Wanted: a permanent closure for the small fluid reservoir of a prosthetic knee. It must hold a rubber bladder's flange tight and still let air reach the bladder's inside.

All sizes run from the floor of an 11 mm bore in an aluminium housing. The bore is 6.8 mm deep, with a 12 mm mouth beyond it. In its floor is a recess, 10 mm across and 1.2 mm deep, in which the flange lies: 9 mm outside, 5.6 mm inside and 1.5 mm thick before it is squeezed. The bladder hangs on below, with the same 5.6 mm inside.

During filling, a vacuum hose with an M3 fitting is screwed to the air side. In use the fluid pushes with about 0.3 bar, and the outer face gets wet, also with salt water. We build 1,000 a year.

The force is small: 0.3 bar on the 10 mm recess is 2.4 N, and the squeezed rubber adds some tens of newtons. A press fit holds that without a thread or a ring. The body is 11.04 mm in the 11 mm bore and 6.8 mm long, so it ends flush with the bore. A taper over its first 0.8 mm, from 10.8 mm, starts it straight.

Pressed home, its flat face lands on the bore's floor and closes the recess to 1.2 mm. The depth of the recess thus sets the squeeze on the 1.5 mm flange, whatever the press does.

A 5.5 mm spigot, 4.2 mm long, goes through the flange and 3 mm into the bladder's neck. It keeps the rubber from creeping inward and the neck from closing. An M3 hole right through serves as vent and takes the vacuum fitting, with 1.25 mm of wall round it.

It is a plain round part, turned and parted off from 6061 bar, then drilled and tapped. 6061 stands salt water well without a coating.

The model, in CadQuery:

```python
"""Bladder cap. Pressed home, it squeezes the bladder's flange. Its vent is tapped M3 for the filling rig."""

import cadquery as cq

LEAD_IN = 0.4
GLAND_H = 1.2
CAP_D, CAP_L, CAP_SPIGOT_D, CAP_SPIGOT_L, CAP_GRIP = 11, 6.8, 5.5, 3, 0.04

CAP_PROFILE = [(CAP_SPIGOT_D / 2 - LEAD_IN, -GLAND_H - CAP_SPIGOT_L), (CAP_SPIGOT_D / 2, LEAD_IN - GLAND_H - CAP_SPIGOT_L), (CAP_SPIGOT_D / 2, 0),
               (CAP_D / 2 - 0.1, 0), ((CAP_D + CAP_GRIP) / 2, 2 * LEAD_IN), ((CAP_D + CAP_GRIP) / 2, CAP_L)]

result = (
    cq.Workplane("XZ")
    .polyline([(0, CAP_PROFILE[0][1]), *CAP_PROFILE, (0, CAP_L)])
    .close()
    .revolve(360, (0, 0), (0, 1))
    .faces(">Z")
    .workplane()
    .hole(3)
)
```
